Along the right side of a carport roof, one trim piece covers the side beams and their open lifting holes, and keeps rain on the glass from running over the edge. From the last rafter's axis and top, measured inward and up, the beams' outer faces are at 2 mm, their tops at 160 mm and the lifting holes at 42 mm; M5 threads in the tops lie at 143 mm, and 377, 1177, 2062, 2862, 3747 and 4547 mm behind the roof's front line, in three separately placed frames. The glazing's rubber begins at 160 mm, the glass surface is 176 mm up, and flat end panels, 220 mm high, stand with their inner faces 2 and 5053 mm behind the front line; yearly demand is 150, for outdoor use.

Side cover and parapet can be one sheet, which saves a joint above the beams. I fold it from 2 mm galvanised steel, 5051 mm long to fit between the end panels, and powder coat it.

The outer face is 220 mm high. The sheet then runs 125 mm inward over the lifting holes, drops to the beams and ends in a foot 32 mm wide. Its top stands 44 mm above the glass, so rain stays on the roof. The foot ends 157 mm in, 3 mm before the glazing's rubber.

Six screws hold the foot. Their holes are 9 mm for M5, which allows 2 mm each way, because the three frames never line up exactly. Sealing washers of 15 mm cover these holes. The fold beside them has an inside radius of 10 mm, and the holes lie 18 mm from the upright wall, so a washer centred on its hole sits just on the flat.

The model, in build123d:

```python
"""Right fascia."""

from build123d import *

ROWS, ROW_PITCH = 3, 1685
ROOF_L = ROWS * ROW_PITCH
FASCIA_H, FASCIA_T = 220, 2
SITE_HOLE = 9
TRIM_R = 8
GUTTER_R = 10
CASSETTE_L = 1550
ROW_V = [FASCIA_T + row * ROW_PITCH for row in range(ROWS)]
BEAM_H = 160
PARAPET_W, PARAPET_FOOT, PARAPET_SCREW_X, PARAPET_SCREW_V = 125, 32, 143, (-400, 400)
PARAPET_SCREWS = [v + CASSETTE_L / 2 + step for v in ROW_V for step in PARAPET_SCREW_V]


def folded(plane, line, t, radius=None):
    """Section of folded sheet. line is one face, with sharp corners; the metal lies to its left. radius is one for all folds, or one for each."""
    radii, line = radius if isinstance(radius, tuple) else (radius or t,) * len(line), [Vector(p) for p in line]
    ways = [(b - a).normalized() for a, b in zip(line, line[1:])]
    lefts = [Vector(-way.Y, way.X) for way in ways]
    other = [p + (a + b) * (t / (1 + a.dot(b))) for p, a, b in zip(line, lefts[:1] + lefts, lefts + lefts[-1:])]
    with BuildSketch(plane) as section:
        Polygon(*line, *other[::-1], align=None)
        for k, (a, b, r) in enumerate(zip(ways, ways[1:], radii), 1):
            outside, inside = (line[k], other[k]) if a.cross(b).Z > 0 else (other[k], line[k])
            fillet(section.vertices().sort_by_distance(inside)[0], r)
            fillet(section.vertices().sort_by_distance(outside)[0], r + t)
    return section.sketch


def discs(plane, spots, d):
    with BuildSketch(plane) as outline:
        with Locations(*spots):
            Circle(d / 2)
    return outline.sketch


def pocket(outline, depth):
    """Cuts the outline into the piece that is being built, against its plane's normal."""
    extrude(outline, -depth, mode=Mode.SUBTRACT)


def drill(plane, spots, d, depth):
    pocket(discs(plane, spots, d), depth)


def top(z=0):
    """The plane at z that looks up; its axes are x and y."""
    return Plane.XY.offset(z)


def front(y=0):
    """The plane at y that looks to -y; its axes are x and z."""
    return Plane.XZ.offset(-y)


PARAPET = [(PARAPET_W + PARAPET_FOOT, BEAM_H + FASCIA_T), (PARAPET_W, BEAM_H + FASCIA_T), (PARAPET_W, FASCIA_H)]


def make_left_fascia():
    """Side face and parapet in one; its foot is screwed to the side beams."""
    with BuildPart() as sheet:
        extrude(folded(front(FASCIA_T), [*PARAPET, (0, FASCIA_H), (0, 0)], FASCIA_T, (GUTTER_R, GUTTER_R, TRIM_R)), 2 * FASCIA_T - ROOF_L)
        drill(top(BEAM_H + FASCIA_T), [(PARAPET_SCREW_X, v) for v in PARAPET_SCREWS], SITE_HOLE, FASCIA_T)
    return sheet.part


with BuildPart() as sheet:
    mirror(make_left_fascia(), about=Plane.YZ)

result = sheet.part
```
